- One roller for two places on a 54 kg floor robot.
- Two carry the floating suction head: pin axis 15 mm above the floor, always rolling, about 7 N each, up to 1 m/s.
- Two hang ahead of the drive wheels, axis 29 mm above the floor. They must clear a 12.7 mm threshold, and touch down only when the robot rocks forward. At worst the whole robot stands on them, 265 N each.
- All run on a fixed stainless pin, 9.9 mm in diameter and 10.5 mm long between a flat face and a 16 mm head.
- Tiled floors with dust and grit; no greasing.
- 800 a year.

The head's pins sit 15 mm above the floor, so the roller is 30 mm in diameter. At the other place the same roller hangs 14 mm clear, which passes the 12.7 mm threshold. One part covers both.

Acetal runs dry on stainless steel, so there is no bearing to clog. At 1 m/s the roller turns at about 640 rpm and rubs at 0.33 m/s, under less than 0.1 MPa. The worst load gives 265 / (10 x 9.4) = 2.8 MPa in the bore, and only for a moment.

It is turned from rod and parted off. The 10 mm bore leaves 0.1 mm on the pin, and the 10 mm width leaves 0.5 mm of end play. The outer edges have 1 mm chamfers, to ride over tile joints; those of the bore have 0.3 mm.

The part in CadQuery (millimetres):

```python
"""Tip roller."""

import cadquery as cq

EDGE = 0.3  # lead-in chamfer of the bore
ROLLER_EDGE = 1
ROLLER_D = 30
ROLLER_W = 10
PIN_D = 10

result = (
    cq.Workplane("XY")
    .circle(ROLLER_D / 2)
    .extrude(ROLLER_W)
    .edges("%CIRCLE")
    .chamfer(ROLLER_EDGE)
    .cut(
        cq.Workplane("XY")
        .circle(PIN_D / 2)
        .extrude(ROLLER_W)
    )
    .edges(cq.selectors.RadiusNthSelector(0))
    .chamfer(EDGE)
)
```
